- Core of a hip drive: holds the motor's stator outside, the planetary gear inside, and bolts to a plate.
- Datum: the plate's body-side face, Z outward.
- Plate: Z 0 to 3, hole 40, six M3 × 6 countersunk screws on a 50 circle.
- Stator: bore 40, Z 8.3 to 18.3. Its winding starts at Z 6.6, outside radius 22.6.
- Inside: lip seal 35 across, Z 0 to 1.8; bearings 37 × 4 at Z 1.9 and 13.9; between them a ring gear 37 across, Z 5.9 to 13.5. A screwed cap clamps them from Z 17.9.
- A rotor turns above Z 22.5.
- Load: 10.7 N m turns the ring gear, reversing; the winding sheds up to 8 W lasting.
- -10 to 45 °C. 3,000 a year.

All the seats share one axis, so the hub is turned. Aluminium 6061-T6 carries the winding's heat to the plate.

One bore of 37 takes both bearings and the ring gear. It ends at a 1 mm shoulder at Z 1.9, where it steps down to 35 for the seal. The cap's M38 × 0.5 thread starts at Z 18.7. The wall is 1.5 mm under the stator and 1 mm at the thread, which is why the pitch is fine.

Three radial holes of 2 mm at Z 9.7 take pins that key the ring gear. Each pin carries 10,700/(3 × 18.5) = 193 N, or 64 MPa on the wall. The stator then covers the holes, so the pins can't come out.

The flange is 56 across and 3.3 thick. It ends at Z 6.3, 0.3 below the winding, and gives the M3 screws 3 mm of thread. A 42 mm step sets the stator's height.

The part in CadQuery (millimetres):

```python
"""Stator hub. Z 0 lies 1.3 outward of the plate's body-side face, so heights here are 1.3 less than in the brief."""

import math
import cadquery as cq

PLATE_IN, PLATE_OUT = -1.3, 1.7
HUB_D, HUB_FLANGE_D, HUB_FLANGE_Z, HUB_TOP, HUB_PCD = 40, 56, 5, 20.8, 50
MAIN_BEARING = (30, 37, 4)
MAIN_BEARING_Z = (0.6, 12.6)
SEAL = (32, 35, 1.8)
RING_Z = 4.6
RING_W = 7.6
KEY_D = 2
KEY_LENGTH = 2.5
CAP_THREAD = 38
THREAD_Z = 17.4
STATOR_Z = 7


def polar(r, degrees, z=0):
    return cq.Vector(r * math.cos(math.radians(degrees)), r * math.sin(math.radians(degrees)), z)


def chamfered(points):
    """The corners (r, z, chamfer) of a turned section as plain points."""
    out = []
    for k, (r, z, *size) in enumerate(points):
        near = [cq.Vector(*points[n % len(points)][:2]) - cq.Vector(r, z) for n in (k - 1, k + 1)]
        out += [(r + v.x / v.Length * size[0], z + v.y / v.Length * size[0]) for v in near] if size else [(r, z)]
    return out


HUB_BORE = MAIN_BEARING[1] / 2
HUB = [(SEAL[1] / 2, PLATE_IN, 0.3), (HUB_D / 2 - 0.01, PLATE_IN, 0.3), (HUB_D / 2 - 0.01, PLATE_OUT), (HUB_FLANGE_D / 2, PLATE_OUT, 0.3), (HUB_FLANGE_D / 2, HUB_FLANGE_Z, 0.3), (HUB_D / 2 + 1, HUB_FLANGE_Z),
       (HUB_D / 2 + 1, STATOR_Z), (HUB_D / 2 - 0.02, STATOR_Z), (HUB_D / 2 - 0.02, HUB_TOP, 0.3), (CAP_THREAD / 2, HUB_TOP), (CAP_THREAD / 2, THREAD_Z), (HUB_BORE, THREAD_Z, 0.2),
       (HUB_BORE, MAIN_BEARING_Z[0]), (SEAL[1] / 2, MAIN_BEARING_Z[0])]
KEYS = [cq.Plane(polar(HUB_D / 2 - 0.02, 120 * k, RING_Z + RING_W / 2), (0, 0, 1), polar(-1, 120 * k)) for k in range(3)]


def make_stator_hub():
    hub = cq.Workplane("XZ").polyline(chamfered(HUB)).close().revolve(360, (0, 0, 0), (0, 1, 0))
    screws = (
        cq.Workplane("XY", origin=(0, 0, PLATE_OUT))
        .polarArray(HUB_PCD / 2, 30, 360, 6)
        .circle(3 / 2)
        .extrude(HUB_FLANGE_Z - PLATE_OUT)
    )
    hub = hub.cut(screws)
    for key in KEYS:
        hub = hub.cut(cq.Workplane(key).workplane(offset=-1).circle(KEY_D / 2).extrude(KEY_LENGTH + 1))
    return hub


result = make_stator_hub()
```
